- A turn button holds down the rear edge of a drone's battery lid. This piece carries the button, up from the hub plate and out through the roof.
- Datum: the top of the hub plate, 1.5 mm thick, with a 3.4 mm hole for an M3 screw from below.
- The button's underside must run 101 mm above the datum. It is 4 mm thick, with a 5.2 mm bore.
- Over the button lie a 2 mm rubber washer, to be squeezed by 0.4 mm for friction, and a 7 mm steel washer under an M3 x 8 screw.
- On the way up it passes a rubber membrane in a 14 mm roof hole, which must seal round it.
- A hand may push the top sideways with 20 N.
- Outdoors. 120 a year.

The sideways push decides the diameter. 20 N at 101 mm makes 2 N m at the foot, where one M3 screw holds the post down. With an 8 mm foot the screw takes about 500 N; with 6 mm it would be 670 N.

So I turn it from 8 mm aluminium bar. The smooth, round shank also suits the membrane. At 101 mm it steps down to a 5 mm pin, and the shoulder carries the button.

The pin is 5.6 mm high: 4 mm of button plus 1.6 mm of squeezed rubber. The steel washer lands on its end, so the friction is set by the part and not by how hard someone tightens the screw. Both ends have M3 threads 10 mm deep.

The part in build123d (millimetres):

```python
"""Button post."""

from build123d import *

UP, DOWN = (0, 0, 1), (0, 0, -1)
ON_BASE = (Align.CENTER, Align.CENTER, Align.MIN)
UPPER_T = 1.5
LOWER_TOP = 500
HUB_GAP = 38.5
UPPER_Z = LOWER_TOP + HUB_GAP
UPPER_TOP = UPPER_Z + UPPER_T
PITCH = {2: 0.4, 2.5: 0.45, 3: 0.5, 4: 0.7, 5: 0.8}  # ISO 261 coarse threads


def facing(at, way):
    """The place whose z axis points along way."""
    return Plane(at, z_dir=way).location


def outline(*corners):
    """A face through corners (x, y) or (x, y, radius)."""
    with BuildSketch() as sketch:
        Polygon(*[c[:2] for c in corners], align=None)
        for x, y, radius in (c for c in corners if len(c) == 3):
            fillet(sketch.vertices().sort_by_distance((x, y, 0))[0], radius)
    face = sketch.sketch.face()
    return face if face.normal_at().Z > 0 else -face


def spin(*corners, mode=Mode.ADD):
    """Revolves the profile (radius, z) about z."""
    revolve(Plane.XZ * outline(*corners), Axis.Z, mode=mode)


def rod(at, way, d, length, mode=Mode.ADD):
    with Locations(facing(at, way)):
        Cylinder(d / 2, length, align=ON_BASE, mode=mode)


def hole(at, way, d, depth):
    rod(at, way, d, depth, Mode.SUBTRACT)


def tap_drill_depth(d, depth):
    return depth + 3 * PITCH[d]


def tapped(at, way, d, depth):
    """A blind thread, with the tap drill's hole beyond it."""
    hole(at, way, d, depth)
    hole(at, way, d - PITCH[d], tap_drill_depth(d, depth))


POST_THREAD = 10
BUTTON_Z = 641
BUTTON_T = 4
BUTTON_POST_D = 8
BUTTON_PIN = 5
FRICTION_T, FRICTION_SQUEEZE = 2, 0.4
BUTTON_PIN_H = BUTTON_T + FRICTION_T - FRICTION_SQUEEZE
BUTTON_POST_L = BUTTON_Z - UPPER_TOP

with BuildPart() as pillar:
    top = BUTTON_POST_L + BUTTON_PIN_H
    spin((0, 0), (BUTTON_POST_D / 2, 0), (BUTTON_POST_D / 2, BUTTON_POST_L), (BUTTON_PIN / 2, BUTTON_POST_L), (BUTTON_PIN / 2, top), (0, top))
    tapped((0, 0, 0), UP, 3, POST_THREAD)
    tapped((0, 0, top), DOWN, 3, POST_THREAD)

result = pillar.part
```
